- Base of a 1U rack network switch; carries everything inside. Indoors, IP20; 8,000 a year.
- Datum: outer front lower left corner; x right, y back, z up; mm.
- Rack: 450 wide, 44.45 pitch. Ears: four M3 a side, y 8.5/73.5, z 9.5/34.5.
- Two supplies, 73.5x40x185, slide in from the rear on the floor at x 48.8 and 133.8; they stop at y 50 against 40 N.
- Guides, 10.2 wide, at x 6.3, 91.3, 176.3; 3 mm rivets at y 95/205 and, in the rear wall, z 7/34; M3 earth bolts at (91.3,69), (176.3,69).
- Standoffs, barrel 5.4: (20,26) (196,21) (269.5,41) (347,41) (406.5,20) (413,92) (191,161) (91.3,28) (91.3,41) (279.5,135) (412.5,135) (279.5,192) (412.5,192).
- Front, from z 6.6: jacks 66.6x28 at x 236/306.4, 17x26 at 351.7; cage 28.75x25.2 at 386.5. Lamps x 365, z 9.3-16.8; light guides z 37.4; button (197,11).
- 40 mm fan, right wall, y 44, z 21.4; outlet x 287-405.
- Lid 0.8 thick, flush; three tongues under the front flange, x 11-81, 151-202, 341-433; M3 screws at x 5.5/438.5, y 22/125/229.5, and at (91.3,229.5) (216.5,229.5).

One sheet of 0.8 mm galvanised DX51D makes the floor and all four walls. With this many holes and bends a die would be a very large tool, so at 8,000 a year I have it turret-punched, folded and powder-coated, with reliefs at the corners. Powder insulates, and the earth bolts and the ports' earth springs would meet paint, so I have the tray masked before coating: the two bolts' 5 mm countersinks and a 10 mm disc round each on the floor's inside, the edges of the four port windows, and the sixteen M3 threads. That makes 24 places to mask on each tray. There the sheet's own zinc is the only protection, also for the cut edges beside it, which is enough indoors.

The front wall is 44 mm high. Sides and rear are 43.2, so the lid lies on their 10 mm flanges and ends flush. The front flange is 16.5 mm deep and steps down in two places into ledges that carry the lid's front edge. M3 threads are collars drawn 1 mm inward, because 0.8 mm alone holds only 1.6 turns.

Each supply stops against two bridges raised 2.4 mm from the floor, which need no extra part. The port windows leave 0.4 mm round the jacks and 0.65 mm round the cage for their earth springs. The outlet is a honeycomb of 116 cells, 4.9 mm across, about 2,400 mm² open, and no cell passes a finger. Screws and rivets from outside are countersunk, so that nothing stands proud in the rack. The right ear crosses the side fan's grille, y 25.5 to 62.5, and a plain ear would shut the fan's intake. I ask the ear's designer for one round hole, 37 mm across, at y 44, z 21.4; the tray's grille behind it still keeps fingers out.

The model, in build123d:

```python
"""Tray."""

from math import hypot, sqrt
from build123d import *

W, D, H = 444, 235, 44
T, BEND_R = 0.8, 0.65  # all steel sheet is galvanised, also under the paint
BEND = T + BEND_R
WALL_H = H - T  # sides and rear, on whose flanges the lid lies
LIP, FLANGE, SEAM, RELIEF = 16.5, 10, 0.5, 2.2
REAR_FLANGE_END = W - 70  # short of the corner, for the brake's punch
M3, COLLAR_H = 3, 1
EAR_HOLES = [(y, H / 2 + s * 12.5) for y in (8.5, 73.5) for s in (-1, 1)]
SINK_DEPTH = 0.55  # of the countersinks for screws
LID_HEAD, FAN_HEAD = 5, 6.2
RIVET_HOLE = 3.1
RIVET_HEAD = 5
VENT_H, VENT_W, VENT_PITCH, VENT_R, STUB = 5.6, 2.1, 26.1, 0.4, 3
VENT_Z = 38.4
VENT_BANDS = [(8.2, 8), (353.2, 4)]  # first V, number of Vs
STUB_OFF = (5.4, 10.1)  # left end of the left band; the three other ends, each from its nearest V
COMB_X, COMB_Z, COMB_PITCH, COMB_AF, COMB_COLUMNS, COMB_ROWS = 346, 21.8, 6, 4.9, 17, 7
GRILLE_Y, GRILLE_PITCH, GRILLE_AF, GRILLE_HUB, GRILLE_RIM = 44, 5.8, 4.8, 10, 18.5
PSU_L = 185
BAY_PITCH, GUIDE_W = 85, 10.2
GUIDE_X = [6.3 + i * BAY_PITCH for i in range(3)]
BAY_X = [x + BAY_PITCH / 2 for x in GUIDE_X[:2]]
BAY_W = BAY_PITCH - GUIDE_W
BOND_Y = 69
BONDS = [(x, BOND_Y) for x in GUIDE_X[1:]]  # an earth bolt in the guide to the right of each bay; its seat, and 10 mm round it inside, are masked from the powder
RIVET_Z = (7, 34)
RIVET_Y = (95, 205)  # in the floor
STOP_L, STOP_W, STOP_H = 16, 3, 2.4  # bridges raised from the floor, each a roof over its own opening
STOPS = [(x + s * 22, D - PSU_L - STOP_W / 2) for x in BAY_X for s in (-1, 1)]
BAY_KEY_SCREWS = [(GUIDE_X[1], y) for y in (28, 41)]
LID_EDGE = 5.5
LID_SCREWS = [(x, y) for x in (LID_EDGE, W - LID_EDGE) for y in (22, 125, D - LID_EDGE)] + [(x, D - LID_EDGE) for x in (GUIDE_X[1], 216.5)]
TONGUES = [(11, 81), (151, 202), (341, 433)]
NOTCH = 1
LEDGES = [(left[1] + NOTCH, right[0] - NOTCH) for left, right in zip(TONGUES, TONGUES[1:])]
LEDGE_ROOT, LEDGE_TIP = LIP - 5, LIP + 5.5  # the step is a ramp between two reliefs, for the brake's die
STANDOFF_H, STANDOFF_D, BOARD_T = 5, 5.4, 1.6
BOARD_TOP = STANDOFF_H + BOARD_T
BOARD_SCREWS = [(20, 26), (196, 21), (269.5, 41), (347, 41), (406.5, 20), (413, 92), (191, 161)]
PLAY = 0.4  # a side, in the front wall's windows
BLOCK_X, CONSOLE_X, PORT_PITCH = (236, 306.4), 351.7, 16.3
BLOCK = (4, 66.6, 28, 2.6)  # columns, width, height, half the web between the rows
CONSOLE = (1, 17, 26, 2.15)
RESET_X = 197
RESET_Z = 11
RESET_HOLE = 4.4
SLIT_Z, SLIT_W, SLIT_H = 37.4, 10.3, 2
LAMP_X = 365
LAMP_Z = 9.3
LAMP_PITCH = 2.5
LAMP_HOLE = 3.2
CAGE_X = 386.5
CAGE_T = 0.25
SFP_W = 14
SFP_H = 8.95
BAND_H = 6.8
CAGE_W, CAGE_H = 2 * SFP_W + 3 * CAGE_T, 2 * SFP_H + BAND_H + 2 * CAGE_T
CAGE_PLAY = 0.65
FAN_P = 32
FAN_Z = 21.4
FAN_SCREWS = [(-FAN_P / 2, FAN_P / 2), (FAN_P / 2, -FAN_P / 2)]
DUCT_Y = 200
DUCT_W = 120
FEET = [(-65, BOARD_TOP), (-8, STANDOFF_H)]
FOOT_OFF = 6.5
FOOT_SCREWS = [(COMB_X + s * (DUCT_W / 2 + FOOT_OFF), DUCT_Y + y, z + T) for y, z in FEET for s in (-1, 1)]
PAN_SCREWS = [(*at, BOARD_TOP) for at in BOARD_SCREWS] + [(*at, BOARD_TOP + T) for at in BAY_KEY_SCREWS] + FOOT_SCREWS
STANDOFFS = [at[:2] for at in PAN_SCREWS]
UP = (Align.CENTER, Align.CENTER, Align.MIN)
CUT = Mode.SUBTRACT


def block(x, y, z, mode=Mode.ADD):
    """A box between two values on each axis."""
    with Locations((min(x), min(y), min(z))):
        Box(*(abs(b - a) for a, b in (x, y, z)), align=Align.MIN, mode=mode)


def about(size, middle=0):
    return middle - size / 2, middle + size / 2


def folded(plane, points, t=T, r=BEND_R):
    """The section of a bent sheet, from its middle line."""
    with BuildSketch(plane) as section:
        with BuildLine():
            FilletPolyline(*points, radius=r + t / 2)
        trace(line_width=t)
    return section.sketch


def tapped_collar():
    """An M3 collar, drawn inward from the outer face of the sheet; its thread is masked from the powder."""
    with Locations((0, 0, -T - COLLAR_H)):
        Cylinder((M3 + T) / 2, COLLAR_H, align=UP)
    Hole(M3 / 2, T + COLLAR_H)


def screw_seat(head):
    CounterSinkHole(head / 2 - SINK_DEPTH, head / 2, T, 90)


def columns(count):
    return [(i - (count - 1) / 2) * PORT_PITCH for i in range(count)]


def vent_shapes():
    """Each slot of the chevron bands: its corners, and where along the front it stands."""
    h, w = VENT_H / 2, VENT_W
    vee = [(0, -h), (2 * h, h), (2 * h - w, h), (0, w - h), (w - 2 * h, h), (-2 * h, h)]
    slash = [(-h - w / 2, -h), (w / 2 - h, -h), (h + w / 2, h), (h - w / 2, h)]
    stub = [(-STUB, -h), (0, -h), (0, STUB - h)]
    flip = lambda points, sx, sz: [(sx * x, sz * z) for x, z in reversed(points)]
    row = lambda quarter, fewer: [x + (i + quarter / 4) * VENT_PITCH for x, n in VENT_BANDS for i in range(n - fewer)]
    (left, _), (right, _) = VENT_BANDS
    return [(vee, row(0, 0)), (slash, row(1, 0)), (flip(vee, 1, -1), row(2, 1)), (flip(slash, -1, 1), row(3, 1) + [right - VENT_PITCH / 4]),
            (flip(stub, -1, 1), [left - STUB_OFF[0], right - STUB_OFF[1]]), (stub, [x + (n - 1) * VENT_PITCH + STUB_OFF[1] for x, n in VENT_BANDS])]


def honeycomb():
    step = COMB_PITCH * sqrt(3) / 2
    return [(COMB_X + (i - (COMB_COLUMNS - 1 - j % 2) / 2) * COMB_PITCH, COMB_Z + (j - (COMB_ROWS - 1) / 2) * step)
            for j in range(COMB_ROWS) for i in range(COMB_COLUMNS - j % 2)]


def side_grille():
    """A honeycomb, trimmed to the ring that the fan's blades sweep."""
    cells = [(i * GRILLE_PITCH * sqrt(3) / 2, (j + i / 2) * GRILLE_PITCH) for i in range(-3, 4) for j in range(-3, 4)]
    with BuildSketch() as grille:
        with Locations([c for c in cells if GRILLE_HUB < hypot(*c) < GRILLE_RIM]):
            RegularPolygon(GRILLE_AF / 2, 6, major_radius=False)
        Circle(GRILLE_RIM, mode=Mode.INTERSECT)
        Circle(GRILLE_HUB, mode=CUT)
    return grille.sketch


def port_windows():
    """Middle and size of each window in the front wall; the edges are masked from the powder, for the earth springs."""
    jacks = [(x, BOARD_TOP + h / 2, w + 2 * PLAY, h + 2 * PLAY) for x, (_, w, h, _) in zip((*BLOCK_X, CONSOLE_X), (BLOCK, BLOCK, CONSOLE))]
    return jacks + [(CAGE_X, BOARD_TOP + CAGE_H / 2, CAGE_W + 2 * CAGE_PLAY, CAGE_H + 2 * CAGE_PLAY)]


def rivet_places():
    return [Location((x, D, z), (-90, 0, 0)) for x in GUIDE_X for z in RIVET_Z] + [Location((x, y, 0), (180, 0, 0)) for x in GUIDE_X for y in RIVET_Y]


def bond_places():
    return [Location((x, y, 0), (180, 0, 0)) for x, y in BONDS]


m = T / 2
rear, right = Plane((0, D, 0), (-1, 0, 0), (0, 1, 0)), Plane.YZ.offset(W)
with BuildPart() as tray:
    # front, floor and rear, each wall with its top flange
    extrude(folded(Plane.YZ.offset(BEND), [(LIP, H - m), (m, H - m), (m, m), (D - m, m), (D - m, WALL_H - m), (D - FLANGE, WALL_H - m)]), W - 2 * BEND, dir=(1, 0, 0))
    for x0, x1 in LEDGES:  # between the lid's tongues the front flange steps down, and carries the lid
        block((x0 - NOTCH, x1 + NOTCH), (LEDGE_ROOT - NOTCH, LIP), (WALL_H, H), CUT)
        line = [(LEDGE_ROOT - NOTCH, H - m), (LEDGE_ROOT, H - m), (LIP, WALL_H - m), (LEDGE_TIP, WALL_H - m)]
        extrude(folded(Plane.YZ.offset(x0), line), x1 - x0, dir=(1, 0, 0))
    block((REAR_FLANGE_END, W), (D - FLANGE, D), (WALL_H - BEND, H), CUT)
    block((REAR_FLANGE_END + RELIEF, W - FLANGE - NOTCH), (D - T, D), (WALL_H - BEND, WALL_H))
    block((0, GUIDE_X[0] + GUIDE_W / 2), (D - FLANGE, D), (WALL_H - BEND, H), CUT)
    for x, s in ((0, 1), (W, -1)):  # the sides, the front wall's returns, and the reliefs where they meet
        side = [(x + s * inward, z) for inward, z in ((FLANGE, WALL_H - m), (m, WALL_H - m), (m, m), (RELIEF, m))]
        extrude(folded(Plane.XZ.offset(-D), side), D - LIP - SEAM, dir=(0, -1, 0))
        extrude(folded(Plane.XY, [(x + s * m, LIP), (x + s * m, m), (x + s * RELIEF, m)]), WALL_H, dir=(0, 0, 1))
        with Locations((x, 0, 0), (x, 0, H), (x, D, 0)):
            Box(2 * RELIEF, 2 * RELIEF, 2 * RELIEF, mode=CUT)
    for x in BAY_X:  # the bays' mouths, open to the lid
        block(about(BAY_W, x), (D - RELIEF, D), (0, H), CUT)
        block(about(BAY_W, x), (D - FLANGE, D), (H / 2, H), CUT)
    with BuildSketch(Plane.XZ):
        for corners, places in vent_shapes():
            with Locations([(x, VENT_Z) for x in places]):
                Polygon(*corners, align=None)
        fillet(vertices(), VENT_R)
        for x, z, w, h in port_windows():
            with Locations((x, z)):
                Rectangle(w, h)
        with Locations([(x + c, SLIT_Z) for x in BLOCK_X for c in columns(BLOCK[0])]):
            RectangleRounded(SLIT_W, SLIT_H, VENT_R)
        with Locations([(LAMP_X, LAMP_Z + i * LAMP_PITCH) for i in range(4)]):
            Circle(LAMP_HOLE / 2)
        with Locations((RESET_X, RESET_Z)):
            Circle(RESET_HOLE / 2)
    extrude(amount=-T, mode=CUT)
    with BuildSketch(rear):
        with Locations([(-x, z) for x, z in honeycomb()]):
            RegularPolygon(COMB_AF / 2, 6, major_radius=False, rotation=30)
    extrude(amount=-T, mode=CUT)
    with BuildSketch(right):
        with Locations((GRILLE_Y, FAN_Z)):
            add(side_grille())
    extrude(amount=-T, mode=CUT)
    with Locations([right.location * Pos(GRILLE_Y + y, FAN_Z + z) for y, z in FAN_SCREWS]):
        screw_seat(FAN_HEAD)
    with Locations(bond_places()):
        screw_seat(LID_HEAD)
    with Locations(rivet_places()):
        CounterSinkHole(RIVET_HOLE / 2, RIVET_HEAD / 2, T, 120)
    with Locations([Location((x, y, z), (0, turn, 0)) for x, turn in ((0, -90), (W, 90)) for y, z in EAR_HOLES] + [Pos(x, y, WALL_H) for x, y in LID_SCREWS]):
        tapped_collar()
    with Locations([(x, y, T) for x, y in STANDOFFS]):
        Hole(STANDOFF_D / 2, T)
    for x, y in STOPS:  # the supplies' stops
        block(about(STOP_L, x), about(STOP_W, y), (0, T), CUT)
        arch = [(x - STOP_L / 2, 0), (x - STOP_L / 2 + STOP_H, STOP_H), (x + STOP_L / 2 - STOP_H, STOP_H), (x + STOP_L / 2, 0)]
        with BuildSketch(Plane.XZ.offset(-y)):
            Polygon(*arch, *[(u, z + T) for u, z in reversed(arch)], align=None)
        extrude(amount=STOP_W / 2, both=True)

result = tray.part
```
